- Finger grip for setting a small air throttle; a screwdriver must work too when the knob is hard to reach.
- It sits on a needle whose M3 thread ends in a shoulder. On the shoulder stands a knurled pin, 2.1 mm across and 2.2 mm long. The shoulder is the datum.
- Just below lies a round lock nut, 7 mm across, which has to be gripped and turned separately; with the throttle shut there is 0.6 mm between nut and shoulder.
- Torque 0.05 N·m either way, without slipping on the pin.
- 40,000 a year, indoors.

At 40,000 a year a plain stub with a blind hole is quicker to head from wire than to turn, and it wastes little metal. C260 brass is ductile enough for two blows.

The knob is 5.5 mm across, narrower than the 7 mm nut, so fingers can reach the nut's rim. At that diameter 0.05 N·m needs 18 N at the rim, and the rim is knurled after heading. A height of 4 mm gives the fingers a hold.

The hole is 2 mm wide, so the 2.1 mm pin presses in and its knurl bites. It is 2.5 mm deep for a 2.2 mm pin, so the knob seats on the shoulder. The screwdriver slot is 0.8 mm wide and 0.7 mm deep, which leaves 0.8 mm of solid brass above the hole. Both rims are chamfered 0.3 mm.

CAD program (CadQuery, mm):

```python
"""Knob. Knurled, with a slot for a screwdriver."""

import cadquery as cq

LEAD_IN = 0.3
KNOB_D, KNOB_HEIGHT, KNOB_SLOT, KNOB_SLOT_DEPTH = 5.5, 4, 0.8, 0.7
KNOB_HOLE, KNOB_HOLE_DEPTH = 2, 2.5

knob = (
    cq.Workplane("XY")
    .circle(KNOB_D / 2)
    .extrude(KNOB_HEIGHT)
    .edges("%CIRCLE")
    .chamfer(LEAD_IN)
    .faces("<Z")
    .workplane()
    .hole(KNOB_HOLE, KNOB_HOLE_DEPTH)
    .faces(">Z")
    .workplane()
    .rect(2 * KNOB_D, KNOB_SLOT)
    .cutBlind(-KNOB_SLOT_DEPTH)
)

result = knob
```
